Inboard of a drone's aileron, 850 mm from the centre line, one wing rib does several jobs at once. Design it; 240 are needed a year.

Measured in the wing's frame, x aft and z up:
- Wing section: NACA four-digit, nose at x 50, chord 238 along z 0, thickness 34 mm, its mean line a parabola that rises 5.2 mm at mid-chord; skin and glue take 1.2 mm, and 1.9 mm in the first 12 mm of the nose.
- Carbon tube of 25.9 mm at x 108, z 4.5, on which the rib slides.
- Cable tube of 10 mm at x 162, z 4.5, starting at this rib.
- Rear spar: front face at x 218, slot 3.2 × 7.2 mm at z 3.5.
- The aileron's 2 mm hinge wire lies at x 232, z 3.5, and ends 0.8 mm outboard of the rib. It must not creep inboard.
- An antenna holder is bonded to the inboard face, x 133 to 149, z -9 to 14.
- Foam is poured outboard; the inboard bay must stay empty.

A flat plate meets all of this, so it is 3 mm birch plywood, cut by laser.

The hinge wire decides the shape. The tab that enters the rear spar is carried on through it as a lug 7 mm high, ending in a round of 3.5 mm radius about the wire's axis. The lug has no hole. The wire, free to drift lengthwise, meets solid wood after 0.8 mm, with no clip or collar.

There is no pouring hole either, because the rib is the dam between the foam and the antenna's bay. The only openings are 26.1 mm for the sliding carbon tube and 10.2 mm for the cable tube, which is bonded in. Between them the plate stays whole for the antenna holder.

The carbon tube nearly fills the section: less than 2 mm of wood is left above it and about 3 mm below. The rib depends on its bonded skins there and must be handled with care until they are on.

The part in build123d (millimetres):

```python
"""Antenna rib. The solid's x and z are the wing's, and its y starts at the rib's own face; the y that picks the wing's section counts from the wing's centre line."""

import math
from functools import cache
from build123d import *

BOND = 0.16  # glue line against a formed skin
FIT = 0.1  # glue line elsewhere
PLY = 3
WEB = 2  # the rear spars are of the skins' plastic, and grow with them in the sun
CUT = Mode.SUBTRACT
TAPE_T = 0.5
RESIN = 0.2
NOSE_TAPE = 12
ROOT_Y, BREAK_Y, SKIN_END = 100, 500, 1460
ROOT_SECTION, END_SECTION = (6, 296, 43), (85, 192, 26)  # leading edge, chord, thickness
CAMBER = 0.022
EDGE = 0.5  # half the trailing edge's thickness
SKIN, PASTE = 1.04, 0.18  # the ribs locate on their shoulders, and leave more room for the adhesive elsewhere
AILERON_X = 232
AILERON_Z = 3.5
SPAR_X, SPAR_Z, REAR_SPAR_X, CABLE_X = 108, 4.5, 218, 162
JOINER = (25.9, 23)
BOLT_X = (60, 205)
PIN_D = 8
PIN_FLAT = 2.8
OUTER_RIB_Y = (680, 850, 1096.9, 1150.1, 1307)
CONDUIT = (23, 11, 0.7)
LEAD_CONDUIT = (10, 9)
CONDUIT_WAY = (CONDUIT[0] + 2 * FIT, CONDUIT[1] + 2 * FIT)
POUR_X = 80
POUR_D = 10
HINGE_BUSH = (3, 2.04)
BUSH_SEAT = HINGE_BUSH[0] + FIT
ROUND_D = 10
ROUND_KEY = (1.9, 6)


def foil(chord, thick, camber, side, wall=0, end=1, paste=0):
    """Points along one side of a NACA four-digit section, from the nose to end: wall inside it, and paste further, except on its shoulder."""
    def spot(s):
        u = s * s
        half = 5 * thick * (0.2969 * s - 0.126 * u - 0.3516 * u ** 2 + 0.2843 * u ** 3 - 0.1036 * u ** 4) + EDGE * u
        return u * chord, 4 * camber * u * (1 - u) + side * half
    points = []
    for k in range(17):
        s = math.sqrt(end) * (k / 16) ** 1.2
        (x, z), (x0, z0), (x1, z1) = spot(s), spot(s - 1e-5), spot(s + 1e-5)
        step = side * (wall + paste * max(min(10 * s * s - 0.7, 1), 1.3 - 12 * s, 0)) / math.hypot(x1 - x0, z1 - z0)
        points.append((x + (z1 - z0) * step, z - (x1 - x0) * step))
    return points


def foil_wire(plane, nose, chord, thick, camber=0, wall=0, until=None, side=0, paste=0):
    """A section on a plane, with its nose at x = nose, cut off square at x = until. side: 1 or -1 for one half, carried on past the chord."""
    end = 1 if until is None else (until - nose) / chord
    curves = [[Vector(nose + x, z) for x, z in foil(chord, thick, camber, s, wall, end, paste)] for s in ((side,) if side else (1, -1))]
    for curve in curves:
        curve[-1] = Vector(nose + chord * end, curve[-1].Y)
    corners = [curves[0][-1], curves[-1][-1]]
    if side:
        corners[1:] = [Vector(corners[0].X + 1, -side * (4 + wall)), Vector(curves[0][0].X - 0.4, -side * (4 + wall)), curves[0][0]]
    edges = [Edge.make_spline(curve, parameters=list(range(17))) for curve in curves] + [Edge.make_line(a, b) for a, b in zip(corners, corners[1:])]
    return plane.location * Wire(edges)


def across(y):
    """The plane at that y, with x aft and its own y up."""
    return Plane.XZ.offset(-y)


def wing_section(y):
    """Leading edge, chord, thickness and camber at y."""
    t = (max(abs(y), ROOT_Y) - ROOT_Y) / (SKIN_END - ROOT_Y)
    nose, chord, thick = (a + (b - a) * t for a, b in zip(ROOT_SECTION, END_SECTION))
    return nose, chord, thick, CAMBER * chord


def block(x0, x1, y0, y1, z0, z1, mode=Mode.ADD):
    """A block between its faces."""
    add(Solid.make_box(x1 - x0, y1 - y0, z1 - z0, Plane((x0, y0, z0))), mode=mode)


def rod(d, start, end, mode=Mode.ADD):
    """A round bar, or a bore, from one point to another."""
    way = Vector(end) - Vector(start)
    add(Solid.make_cylinder(d / 2, way.length, Plane(Vector(start), z_dir=way)), mode=mode)


def slab(wire, way, mode=Mode.ADD):
    """A flat outline, extruded along a vector."""
    add(Solid.extrude(Face(wire), Vector(way)), mode=mode)


def keyed_seat(place, depth):
    """The seat of a round connector, from its face to that depth along z: a bore with a keyway toward x."""
    with BuildPart() as seat:
        rod(ROUND_D + 2 * FIT, (0, 0, 0), (0, 0, depth))
        block(0, ROUND_KEY[1] + FIT, -ROUND_KEY[0] / 2 - FIT / 2, ROUND_KEY[0] / 2 + FIT / 2, *sorted((0, depth)))
    add(place * seat.part, mode=CUT)


def toward(point, way, x_dir=None):
    """A place whose z points that way."""
    return Plane(Vector(point), x_dir=x_dir, z_dir=way).location


NOSE_ROOM = SKIN + RESIN + TAPE_T + BOND  # the ribs' noses lie against the seam's tape, and shut each bay there


def rib_outline(y, until=REAR_SPAR_X, paste=PASTE):
    return foil_wire(across(0), *wing_section(y), SKIN + BOND, until, paste=paste)


def rib(y, thick, tube, tab=7, pin=False, flat=False, lug=False, eye=True, pour=False):
    """A wing rib that fits at y: a tab for the rear spar and a nose that leaves room for the tape, or, at the wing's joint, the whole chord, with the connector and the incidence pin."""
    nose, chord, *_ = wing_section(y)
    with BuildPart() as web:
        slab(rib_outline(y, nose + 0.9 * chord if pin else REAR_SPAR_X), (0, thick, 0))
        if not pin:
            block(0, nose + NOSE_TAPE + 0.3, 0, thick, -30, 30, CUT)
            slab(foil_wire(across(0), *wing_section(y), NOSE_ROOM, nose + NOSE_TAPE + 1), (0, thick, 0))
            with BuildSketch(Plane.XZ):
                with Locations((REAR_SPAR_X, AILERON_Z)):
                    Rectangle(AILERON_X - REAR_SPAR_X if lug else WEB, tab, align=(Align.MIN, Align.CENTER))
                if lug:
                    with Locations((AILERON_X, AILERON_Z)):
                        Circle(tab / 2)
                        if eye:
                            Circle(BUSH_SEAT / 2, mode=CUT)
            extrude(amount=-thick)
        with BuildSketch(Plane.XZ):
            if tube:
                with Locations((SPAR_X, SPAR_Z)):
                    Circle(tube / 2 + FIT)
            if pin:
                with Locations((BOLT_X[1], SPAR_Z)):
                    Circle(PIN_D / 2 + FIT)
                if flat:
                    with Locations((BOLT_X[1], SPAR_Z + PIN_FLAT + FIT + 1)):
                        Rectangle(PIN_D, 2, mode=CUT)
            else:
                with Locations((CABLE_X, SPAR_Z)):
                    SlotOverall(*CONDUIT_WAY) if y < BREAK_Y else Circle(LEAD_CONDUIT[0] / 2 + FIT)
            if pour:
                with Locations((POUR_X, SPAR_Z)):
                    Circle(POUR_D / 2)
        extrude(amount=-thick, mode=CUT)
        if pin:
            keyed_seat(toward((CABLE_X, 0, SPAR_Z), (0, 1, 0), (1, 0, 0)), thick)
    return web.part


@cache
def make_antenna_rib():  # its blind lug stops the aileron's wire
    return rib(OUTER_RIB_Y[1] + PLY, PLY, JOINER[0], lug=True, eye=False)


result = make_antenna_rib()
```
